A container spreader hangs on four chains. This pin joins the lowest link of one chain to the spreader.

- Two steel lugs hold the pin. Each is 25 mm thick with a 90 mm bore; their middles lie 112 mm to either side of the chain, so they measure 249 mm over their outer faces.
- The link is of 32 mm round bar and pulls in the middle between the lugs.
- Load: 142 kN, a quarter of 58 t. The link swings a few degrees on the pin.
- Each lug has a tapped M8 hole, 57 mm from the pin's axis, for securing the pin.
- The pin must neither turn nor walk out, and fitters must be able to draw it from one side on site.
- Salt air and rain.
- 120 a year.

Bending decides this pin. With 142 kN in the middle of a 224 mm span, the moment is 142 × 224 / 4 = 7.95 kNm. On an 89.8 mm shank that is 112 MPa, low for quenched and tempered 42CrMo4. The shank has 0.2 mm of play in the bores, so it slides without a press. The head lies flat on a lug wider than itself, so a plain one would leave a puller nothing to hold. An M16 thread in the middle of the head, 30 mm deep, therefore takes a slide hammer, and fitters draw the pin from that side once its bolt is out. The thread is kept full of grease, so that rain doesn't rust it.

It is turned from a sawn length of bar, with a head 132 mm across and 8 mm thick. A 9 mm hole in the head, 57 mm off the axis, takes one M8 bolt into the lug. That single bolt stops both turning and walking, so the far end needs no groove or split pin.

The shank is 253 mm long and stands 4 mm out of the far lug, so its 2 mm end chamfer lies outside the bore. The chamfer leads the pin in. Zinc plating keeps the salt off only until the swinging link rubs it through, so the shank is greased when it is fitted and at each inspection.

The part in CadQuery (millimetres):

```python
"""Lug pin."""

import cadquery as cq

CHEEK = 25
CLEAR = {6: 6.6, 8: 9, 10: 11, 12: 13.5, 16: 17.5, 20: 22, 24: 26}  # ISO 273 clearance holes
PIN_PLAY, PIN_HEAD, PIN_END, KEEPER_OUT = 0.2, 8, 4, 12  # a pin's keeper bolt stands KEEPER_OUT beside its shank
HANGER_PIN = 90
HANGER_LUG_X = 112
LUG_GRIP = 2 * HANGER_LUG_X + CHEEK
PULL_THREAD = (16, 30)  # M16 and its depth, for a slide hammer; the hole is drawn as wide as the thread's outside


def keeper_x(pin):
    return pin / 2 + KEEPER_OUT


def clevis_pin(d, grip):
    """Its head lies on z = 0; one bolt through the head keeps it from turning and from walking out."""
    shank, head, end = d - PIN_PLAY, d + 42, -grip - PIN_END
    return (
        cq.Workplane("XY")
        .circle(head / 2)
        .extrude(PIN_HEAD)
        .faces(">Z")
        .edges()
        .chamfer(1)
        .union(cq.Workplane("XY").circle(shank / 2).extrude(end).faces("<Z").edges().chamfer(2))
        .faces(">Z")
        .workplane(origin=(0, 0, 0))
        .pushPoints([(keeper_x(d), 0)])
        .hole(CLEAR[8], PIN_HEAD)
    )


def make_lug_pin():
    """A slide hammer screws into the middle of its head to draw it."""
    return clevis_pin(HANGER_PIN, LUG_GRIP).faces(">Z").workplane(origin=(0, 0, 0)).hole(*PULL_THREAD)


result = make_lug_pin()
```
